- Pivot of the hand lever that latches a drone's arm.
- Lever: two cheeks bored 6 mm, 45 mm over their outsides and about 35 mm between them.
- Fixed ears between the cheeks: two bushes of 6.02 mm bore, each 5 mm long, centred 14.4 mm either side of the middle.
- Load: 900 N across the pin, shared by both sides; the lever swings by hand.
- It stands nearly upright, and is drawn out to adjust the latch, so it must come out and go back without damage.
- Rain, mud and spray chemicals. Yearly need: 4,000.

Each side carries 450 N from the cheek's middle to the bush's, about 5.7 mm. On a 5.97 mm shank that bends it with roughly 123 MPa, which 303 stainless bears without hardening. 303 also turns freely and, passivated, stands the wet.

The shank is 0.03 mm under 6, so it slides in by hand. A 10 mm head, 2.5 mm high, stops it at the top. At the other end a groove 4 mm across takes a standard snap-on clip, which comes off again for adjustment; a riveted end wouldn't. From head to groove is 45.4 mm, so the lever has 0.4 mm of play and isn't pinched. The tip is chamfered to find the bushes.

CAD program (OpenSCAD, mm):

```openscad
// Lever pin.

$fn = 96;

eps = 0.01;

LEVER_PIN_D = 6;
LEVER_HALF = 22.5;

LEVER_GRIP = 2 * LEVER_HALF + 0.4;
LEVER_PIN = [
    [0, 2.5],
    [4.4, 2.5],
    [5, 1.9],
    [5, 0],
    [LEVER_PIN_D / 2 - 0.015, 0],
    [LEVER_PIN_D / 2 - 0.015, -LEVER_GRIP],
    [2, -LEVER_GRIP],  // groove for a DIN 6799 clip
    [2, -LEVER_GRIP - 0.75],
    [LEVER_PIN_D / 2 - 0.015, -LEVER_GRIP - 0.75],
    [LEVER_PIN_D / 2 - 0.015, -LEVER_GRIP - 2],
    [2.5, -LEVER_GRIP - 2.5],
    [0, -LEVER_GRIP - 2.5]
];

module lever_pin() {
    rotate_extrude()
        polygon(LEVER_PIN);
}

lever_pin();
```
